At the top of a lifting column, two shafts carry the toothed belts between a load and its counterweight. Please design one shaft that suits both places; we use 40 a year.

Positions are from the shaft's middle. Two pulleys, 106 mm wide and 30 mm in the bore, are centred 68 mm either side. Ball bearings 30 × 62 × 16 mm have their inner faces 151 mm either side. A driven or braked hub, 30 mm wide, is centred 136 mm out on one side only. Spacers fill the other gaps, and everything on the shaft must be clamped endwise. Pulleys and hub take 8 mm parallel keys.

The belts pull with 6.3 kN in all, shared by the pulleys; if one belt breaks, one pulley takes it all. Torque reaches 400 N m in an emergency stop. Normal speed is 10 rpm or less.

Bearings, pulleys and hub all have a 30 mm bore, so a plain 30 mm shaft without shoulders serves. I cut it with an abrasive wheel from ground, hardened shafting, whose surface already suits the bearings, and then face, tap and key-seat it. The skin is about 60 HRC, so facing and key seats take carbide cutters; the threads lie in the softer core.

If one belt breaks, the bearing nearer the loaded pulley takes 6.3 × 227/318 = 4.5 kN, 91 mm from the pulley's middle. That makes 410 N m. With a key seat taken out, the section modulus is about 2,290 mm³, so the stress is 179 MPa in bending. An emergency stop's 400 N m adds 81 MPa of shear. Together they come to 227 MPa, and the core of such shafting yields at some 330 MPa, so the shaft holds.

The stack of bearings, spacers, pulleys and hub is 334 mm long. The shaft is 333 mm, half a millimetre short at each end, so large washers under M12 end screws clamp the stack and not the shaft. The threads are 25 mm deep.

Key seats 50 mm long lie under the pulleys, and one of 28 mm under the hub, all in line and 4 mm deep. The other end needs none, since only a spacer sits there. In an emergency stop the hub's key presses with 26.7 kN on 20 × 3 mm of the hub, or 444 MPa. Key steel C45+C yields at about 500 MPa, so the key holds with little to spare. The metal around a keyway props its walls, so a steel hub bears about 1.5 times its yield point there, and a shaft 1.2 times. The hub must therefore be of steel that yields at 300 MPa or more, such as C45; mild steel is too soft. The shaft's seat has walls 3.5 mm high, which see 381 MPa and bear 1.2 × 330 = 396 MPa, so it holds as narrowly. Look at the key and its seats after every such stop.

The part in CadQuery (millimetres):

```python
"""Pulley shaft."""

import cadquery as cq

SHAFT_CHAMFER = 1
BELT_Y = 68
PULLEY_W = 106
SHAFT_D = 30
SPACER_L = 30
BALL_6206 = (30, 62, 16, 40)
CHEEK_Y = 1.5 * SPACER_L + PULLEY_W
SHAFT_L = 2 * (CHEEK_Y + BALL_6206[2]) - 1
KEY_W = 8
KEY_H = 7
KEY_SEAT = 4
KEY_LONG = 50
KEY_WHEEL = 28


def key_seat(shaft, z, length, width=KEY_W, depth=KEY_SEAT):
    """In a shaft on the z axis, toward +x; to DIN 6885 unless other sizes are given."""
    return (
        cq.Workplane("YZ", origin=(shaft / 2 - depth, 0, z))
        .slot2D(length, width, 90)
        .extrude(KEY_H)
    )


WHEEL_Y = CHEEK_Y - SPACER_L / 2
SHAFT_KEYS = [(-WHEEL_Y, KEY_WHEEL), (-BELT_Y, KEY_LONG), (BELT_Y, KEY_LONG)]

shaft = (
    cq.Workplane("XY")
    .cylinder(SHAFT_L, SHAFT_D / 2)
    .edges("%CIRCLE")
    .chamfer(SHAFT_CHAMFER)
    .faces(">Z")
    .workplane()
    .hole(12, 25)
    .faces("<Z")
    .workplane()
    .hole(12, 25)
)
for z, length in SHAFT_KEYS:
    shaft = shaft.cut(key_seat(SHAFT_D, z, length))

result = shaft
```
